- Pivot on which a tug's two-wheel drive housing rocks ±3°, so that both wheels follow the floor. One per tug, 120 a year.
- Datum: the middle of the pin, on its axis. The axis lies along the direction of travel, 75 mm above the floor.
- Inner part: two plain bronze bushes, bore 16 mm, between 9 and 25 mm from the middle on each side.
- Housing: two 8 mm plates with 16 mm reamed holes, from 26.1 to 34.1 mm on each side. Each has a 1 mm shim on both faces; the inner one fills the gap to the bush's flange.
- Standard 16 mm shaft circlips (DIN 471, 1 mm thick) close both ends.
- Motors stand 50 mm from the middle on both sides. They go in after the pin.
- Vertical load 788 N, shared by both plates. Wheel thrust of 640 N at the floor tilts the housing in the pin's lengthwise plane; bush flanges take the thrust itself.

Thrust at the floor acts 75 mm below the axis: 640 x 0.075 = 48 N m. Over plates 60.2 mm apart that is 800 N. With half the vertical load, one plate pushes with about 1190 N. Its lever to the bush's middle is 13.1 mm, so the 16 mm pin bends at 1190 x 13.1 / 402 = 39 MPa. C45 carries that without hardening.

The pin is turned against the tailstock to 15.96 mm, which leaves 0.04 mm of play for a slow rocking motion.

The circlip grooves, 15.2 mm in diameter and 1.1 mm wide, start 35.1 mm from the middle, right outside the shims. With 76 mm overall length, 1.8 mm of steel stands beyond each groove, and 12 mm remains to the motors. Both ends are chamfered 0.5 mm to enter shims and bushes. The pin is the same from either end, so it can't be fitted the wrong way round.

The model, in CadQuery:

```python
"""Roll pin."""

import cadquery as cq

CROSS_W = 44
ROLL_PIN_D = 16
ROLL_PIN_L = 76
ROLL_BUSH = (16, 22, 16, 28, 3)
ROLL_SHIM = (16.1, 22, 1)  # DIN 988, one on each side of each cross plate; 0.5 to 1.5 thick, to suit the welded housing
HOUSING_T = 8
CROSS_PLATE_Y = CROSS_W / 2 + ROLL_BUSH[4] + ROLL_SHIM[2] + 0.1


def groove(outer, inner, z0, z1):
    return cq.Workplane("XY", origin=(0, 0, z0)).circle(outer / 2).circle(inner / 2).extrude(z1 - z0)


ROLL_PIN_RUN, CROSS_PLATE_OUT = ROLL_PIN_D - 0.04, CROSS_PLATE_Y + HOUSING_T
ROLL_CLIP, ROLL_CLIP_Y = (15.2, 1.1), CROSS_PLATE_OUT + ROLL_SHIM[2]  # groove to DIN 471 16 x 1

pin = (
    cq.Workplane("XY")
    .circle(ROLL_PIN_RUN / 2)
    .extrude(ROLL_PIN_L / 2, both=True)
    .faces("<Z or >Z")
    .edges()
    .chamfer(0.5)
)
for z in (ROLL_CLIP_Y, -ROLL_CLIP_Y - ROLL_CLIP[1]):
    pin = pin.cut(groove(ROLL_PIN_D + 1, ROLL_CLIP[0], z, z + ROLL_CLIP[1]))

result = pin
```
